- Carries the elbow's torque from its shaft to one side plate of a rover arm's forearm. There is one at each end of the shaft; 2 a year.
- Datum: outer face of the elbow bearing (30 x 42 x 7, inner ring 34 mm across).
- The shaft's end is 30 mm in diameter, stands 2 mm proud of the datum, and has a 13 mm bore and four M4 threads on a 22 mm circle.
- The forearm plate, 3 mm thick, lies 6 mm from the datum. It has 4.5 mm holes, four on the 22 mm circle in line with the shaft's threads and four on a 42 mm one, turned 45 degrees from them.
- Fixed screw heads, 7.6 mm wide and 2.2 mm high, stand on the datum face on a 62 mm circle and must be cleared as the elbow turns.
- This part also has to hold the bearing's inner ring in place.
- Torque: 50 N m peak, reversing. Assume one flange takes it all.

A 34 mm collar, 1 mm high, presses on the bearing's inner ring. The recess for the shaft is 2.2 mm deep against 2 mm of shaft, so the screws clamp the ring and not the shaft's end.

That leaves no friction face on the shaft to carry torque. Two 4 mm dowels on the 22 mm circle do it: 50 N m puts 2.3 kN on each, about 160 MPa on the 3.6 mm they engage in the flange. Stainless 303 yields at about 240 MPa. The dowel holes are reamed last, through flange and shaft screwed together, so both dowels share the load; the two pieces stay a pair.

Above the collar the flange is 52 mm across, 1.2 mm short of the screw heads, and 5 mm thick. Four M4 threads on the 42 mm circle hold the plate, and four clear holes on the 22 mm circle let screws pass into the shaft. It is turned, then drilled and tapped.

The model, in FreeCAD:

```python
"""Elbow flange."""

import math
import FreeCAD as App
import Part
from FreeCAD import Vector

CLEAR = {3: 3.4, 4: 4.5, 5: 5.5, 6: 6.6, 8: 8.5}
UPPER_O = 50
ELBOW_BEARING = (30, 42, 7)  # 61806
DOWEL = (4, 10)
FORE_O = 56
FORE_PCDS = (22, 42)


def polar(radius, degrees):
    return radius * math.cos(math.radians(degrees)), radius * math.sin(math.radians(degrees))


def circle(pcd, count=4, start=45):
    """The points of a bolt circle."""
    return [polar(pcd / 2, start + 360 * k / count) for k in range(count)]


def holes(shape, d, points):
    return shape.cut([Part.makeCylinder(d / 2, t + 2, Vector(x, y, -1)) for x, y in points])


def half_section(outside, inside, edge=0.5):
    """Half the section of a round piece from its steps (diameter, from z, to z), with chamfered edges."""
    ring = [Vector(d / 2, 0, z) for d, *ends in outside for z in ends] + [Vector(d / 2, 0, z) for d, *ends in reversed(inside) for z in reversed(ends)]
    points = []
    for a, p, b in zip(ring[-1:] + ring, ring, ring[1:] + ring[:1]):
        if (p - a).cross(b - p).y < 0:
            size = min(edge, 0.4 * (p - a).Length, 0.4 * (p - b).Length)
            points += [p + (a - p).normalize() * size, p + (b - p).normalize() * size]
        else:
            points.append(p)
    return Part.Face(Part.makePolygon(points + points[:1]))


DOWELS = circle(FORE_PCDS[0], 2, 0)

t = FORE_O - UPPER_O
section = half_section([(34, 0, 1), (FORE_PCDS[1] + 10, 1, t)], [(ELBOW_BEARING[0] + 0.1, 0, 2.2), (13, 2.2, t)], 0.3)
flange = section.revolve(Vector(0, 0, 0), Vector(0, 0, 1), 360)
flange = holes(flange, CLEAR[4], circle(FORE_PCDS[0]))
flange = holes(flange, DOWEL[0], DOWELS)
flange = holes(flange, 4, circle(FORE_PCDS[1], start=0))

result = flange
Part.show(result)
```
